In a rope grab, this rocker pinches 10 to 13 mm rope against a fixed anvil whose face stands about 22.5 mm from the rocker's 9.88 mm pivot pin. Taking the pivot as 0,0 with y up the rope, a lever pushes the rope toward the rocker's upper arm at 15.6,18.7, which must shut the lower arm; the rocker must also turn back 66 degrees to admit the rope. It works between plates 14.5 mm apart, the front one sloping inward at 25 degrees from about 29 mm out. With the lower arm shut, a return spring on the rear face (14.4 mm inside, 15.6 outside, 2.3 high) lays its leg from 7.5,0.7 to 8.3,-9.3, and a 1.5 mm parking spring leg, 8 mm above the rear plate, needs something to press at -6.7,-11.1. The pinch reaches 13 kN in a fall, wet or dry, without cutting the sheath; 10,000 a year.

A 13 kN pinch through a small hub asks for hard steel, and rain asks for stainless: 420, hardened to 42 HRC. The two arms, pockets and spring room would be slow to mill, so it is investment cast and only the 10 mm bore is finished.

The body is 14.2 mm high, leaving 0.3 mm of play between the plates. The nose reaches 24.5 mm from the pivot, enough to touch the anvil with no rope in. On the rope side 4 mm of metal stands between rope and bore, where the pin bears. The heel is cut to a slope beyond 28 mm so that it passes under the front plate.

Five grooves, 0.5 mm deep, cross the nose to help on wet rope; teeth would cut the sheath. A relief 2.5 mm deep houses the return spring round a 13 mm sleeve, and the spring's leg bears on the end of a low web. A 2.4 mm peg takes the parking spring. Pockets 5.5 mm deep in both faces even out the casting's section.

The part in CadQuery (millimetres):

```python
"""Cam."""

import cadquery as cq
from math import acos, atan2, cos, degrees, dist, radians, sin, tan


def polar(r, angle, about=(0, 0)):
    return about[0] + r * cos(radians(angle)), about[1] + r * sin(radians(angle))


RIVET_H = 1.2
BACK_T = 3.5
ROOM = 14.5  # between the plates, for EN 1891 rope of up to 13 mm
RAMP = 25
PLAY = 0.2
EDGE = 0.6  # round on the castings
FACE_Z = RIVET_H + BACK_T
FRONT_Z = FACE_Z + ROOM
CAM_Z = FACE_Z + PLAY / 2
CENTRE = (0, 0)
CAM_BORE = 10
MOUTH = 0.3  # chamfer that leads a pin into its bore
CAM_T = FRONT_Z - PLAY - CAM_Z
NOSE, HEEL = (19, -7.5, 4.1), (-16.5, 21, 4)
CAM = [NOSE, (20, 21, -20), (-15.5, -0.5, 20), HEEL, (-19.5, 2.5, -12), (*CENTRE, 7.5), (7.5, -19, -11)]  # hub
CAM_POCKET = [(10.5, -6, 1), (15, -7, 8), (20, -10, 1), (21, -7, 1.5), (12, 0, 1)]
HEEL_POCKET = [(*HEEL[:2], 1.8), (-6, 12, 2.2)]
CAM_SLEEVE_D, CAM_RELIEF = 13, 2.5  # the bore runs down through the spring's coil
FACE_WINDOW, BACK_WINDOW = (15, 90), (145, 230)  # where the coil's room is open
PEG_AT, PEG_R, PEG_H, LUG_R = polar(13, 239), 1.2, 10, 4  # the park spring presses on this peg
HEEL_FROM = 28  # beyond this radius the heel slopes under the front plate's step
GRIP_R, GRIP_DEPTH, GRIP_PITCH, GRIP_WAY, GRIP_LIP = 1, 0.5, 2.6, 55, 2
CAM_GRIPS = [polar(NOSE[2] + GRIP_R - GRIP_DEPTH, GRIP_WAY - k * degrees(GRIP_PITCH / NOSE[2]), NOSE) for k in range(3)]
CAM_GRIPS += [polar(k * GRIP_PITCH, GRIP_WAY + 90, CAM_GRIPS[0]) for k in (1, 2)]
WEB_R, WEB_T = 15, 6  # low web behind the nose, as high as the peg's lug
POCKET_DEPTH, POCKET_R = 5.5, 0.8  # in cam and anvil
CAM_SPRING = dict(wire=0.6, r=7.5, turns=2, hand=1, preload=45, lower=(290, 2.5, -3.3), upper=(275, 10, 0))
COIL_ROOM = 0.8
RELIEF_R = 0.4


def along_leg(spring, side, length, aside=0):
    """A point in plan on a spring's "lower" or "upper" leg, moved outward by aside."""
    heading = spring[side][0]
    return polar(length, heading, polar(spring["r"] + aside, heading + spring["hand"] * (90 if side == "upper" else -90)))


def belt(circles, z=0):
    """The wire at height z of tangents drawn anticlockwise from circle to circle."""
    ways = [degrees(atan2(b[1] - a[1], b[0] - a[0]) - acos((a[2] - b[2]) / dist(a[:2], b[:2])))
            for a, b in zip(circles, circles[1:] + circles[:1])]
    wire = cq.Workplane("XY", origin=(0, 0, z)).moveTo(*polar(circles[0][2], ways[-1], circles[0]))
    for i, (x, y, r) in enumerate(circles):
        last, way, after = ways[i - 1], ways[i], circles[(i + 1) % len(circles)]
        turn = (way - last) % 360 - 360 * (r < 0)
        wire = (
            wire.threePointArc(polar(r, last + turn / 2, (x, y)), polar(r, last + turn, (x, y)))
            .lineTo(*polar(after[2], way, after))
        )
    return wire.close()


def outline(corners):
    """The circles that round the corners, listed anticlockwise."""
    circles = []
    for i, (x, y, r) in enumerate(corners):
        before, here, after = (cq.Vector(*corners[k % len(corners)][:2]) for k in (i - 1, i, i + 1))
        u, v = (before - here).normalized(), (after - here).normalized()
        centre = here + (u + v) * (r / u.cross(v).Length)
        circles.append((centre.x, centre.y, r if v.cross(u).z > 0 else -r))
    return circles


def pocket(circles, z, floor):
    """A cast pocket from height z to its rounded floor."""
    room = belt(circles, z).extrude(floor - z)
    return room.faces(">Z" if floor > z else "<Z").edges().fillet(POCKET_R)


drilled = True

spring = CAM_SPRING
wall = [along_leg(spring, "upper", length, spring["wire"] / 2) for length in (0, 2 * WEB_R)]
web = (
    cq.Workplane("XY")
    .circle(WEB_R)
    .extrude(WEB_T)
    .intersect(cq.Workplane("XY").polyline([wall[0], wall[1], NOSE[:2]]).close().extrude(WEB_T))
)
slope = cq.Workplane(obj=cq.Solid.makeCone(HEEL_FROM + CAM_T / tan(radians(RAMP)), HEEL_FROM, CAM_T))
cam = (
    belt(CAM)
    .extrude(CAM_T)
    .intersect(slope)
    .edges("not |Z")
    .fillet(EDGE)
    .union(web)
    .union(belt([(*CENTRE, LUG_R), (*PEG_AT, PEG_R)]).extrude(WEB_T))
    .union(cq.Workplane("XY").pushPoints([PEG_AT]).circle(PEG_R).extrude(PEG_H))
    .cut(cq.Workplane("XY").pushPoints(CAM_GRIPS).circle(GRIP_R).extrude(CAM_T - GRIP_LIP))
)

# Pockets in both faces
for circles in (outline(CAM_POCKET), HEEL_POCKET):
    cam = cam.cut(pocket(circles, CAM_T, CAM_T - POCKET_DEPTH)).cut(pocket(circles, 0, POCKET_DEPTH))

# Room for the spring, whose upper leg bears on the end of the web
room = (
    cq.Sketch()
    .circle(spring["r"] + spring["wire"] / 2 + COIL_ROOM)
    .polygon([CENTRE, *[polar(WEB_R, way) for way in FACE_WINDOW], CENTRE])
    .polygon([CENTRE, *[polar(2 * WEB_R, way) for way in BACK_WINDOW], *wall[::-1], CENTRE])
    .circle(CAM_SLEEVE_D / 2, mode="s")
    .clean()
)
cam = cam.cut(
    cq.Workplane("XY").placeSketch(room).extrude(CAM_RELIEF).faces(">Z").edges().fillet(RELIEF_R)
)

if drilled:
    cam = (
        cam.faces(">Z")
        .workplane(origin=(0, 0, CAM_T))
        .cskHole(CAM_BORE, CAM_BORE + 2 * MOUTH, 90)
    )

result = cam
```
